- Hinge pin between the lift arm and the swivel bar of a crane-hung glass lifter. The load tilts 90° on it, slowly, by hand.
- Datum: the middle plane of the joint.
- Bar: two bronze bushes, each from 6 to 29 mm out. Nominal bore 20 mm, closing to about 19.94 mm once pressed in.
- Arm: two welded cheeks with 20 mm holes, from 30.2 to 39.7 mm out. Being welded, their spacing varies, and they must not be pinched.
- Worst load: 6.6 kN across the pin, shared by the cheeks.
- It must not work loose as the joint turns, and must come out for service.
- Outdoors; 300 a year.

Each cheek passes 3.3 kN to a bush whose middle is about 18 mm further in, so the pin bends with 59 N m. At 19.9 mm diameter, allowing for the drilled end, that is about 80 MPa. 42CrMo4 takes it easily and gives a hard-wearing ground surface. The diameter leaves some 0.04 mm of play in the closed bushes.

Retention decides the length. At 82.4 mm the pin is 3 mm longer than the cheeks are wide. Screws and washers then tighten on the pin's own ends, never on the cheeks, so tilting can't undo them and the fork's scatter is taken up. Both ends are tapped M12, 20 mm deep.

I turn it, grind it between centres and give it thin zinc. The 0.8 mm chamfers guide it through the bushes.

The model, in CadQuery:

```python
"""Tilt pin. Its screws tighten on its ends and not on the cheeks, so tilting doesn't undo them."""

from math import radians, tan
import cadquery as cq

PLATE = 9.53
G18, G14 = 9.73, 13.16
PITCH = {3: 0.5, 4: 0.7, 5: 0.8, 6: 1, 8: 1.25, 10: 1.5, 12: 1.75, 16: 1.5, 35: 1.5, G18: 0.907, G14: 1.337}
TAP_DRILL = {4: 3.3, 5: 4.2, 6: 5, 8: 6.8, 10: 8.5, 12: 10.2, G18: 8.8, G14: 11.8}
TILT_D, TILT_PLAY, TILT_FLOAT, TILT_THREAD = 20, 0.1, 3, 20  # the float takes up the tolerance of the welded fork
LIFT_WIDTH = 60.325
CHEEK_OUT = LIFT_WIDTH / 2 + PLATE
TILT_END = CHEEK_OUT + TILT_FLOAT / 2


def drilled(d, depth):
    """A blind hole down from the origin, with the drill's point."""
    return (
        cq.Workplane("XZ")
        .polyline([(0, 0), (d / 2, 0), (d / 2, -depth), (0, -depth - d / 2 / tan(radians(59)))])
        .close()
        .revolve(360, (0, 0, 0), (0, 1, 0))
    )


def tap_drill_depth(d, thread):
    return round(thread + 3 * PITCH[d])


def tapped(d, thread):
    return drilled(TAP_DRILL[d], tap_drill_depth(d, thread)).union(
        cq.Workplane("XY").circle(d / 2).extrude(-thread)
    )


hole = tapped(12, TILT_THREAD).translate((0, 0, TILT_END))

pin = (
    cq.Workplane("XY")
    .circle((TILT_D - TILT_PLAY) / 2)
    .extrude(TILT_END, both=True)
    .faces("<Z or >Z")
    .edges()
    .chamfer(0.8)
    .cut(hole)
    .cut(hole.mirror("XY"))
)

result = pin
```
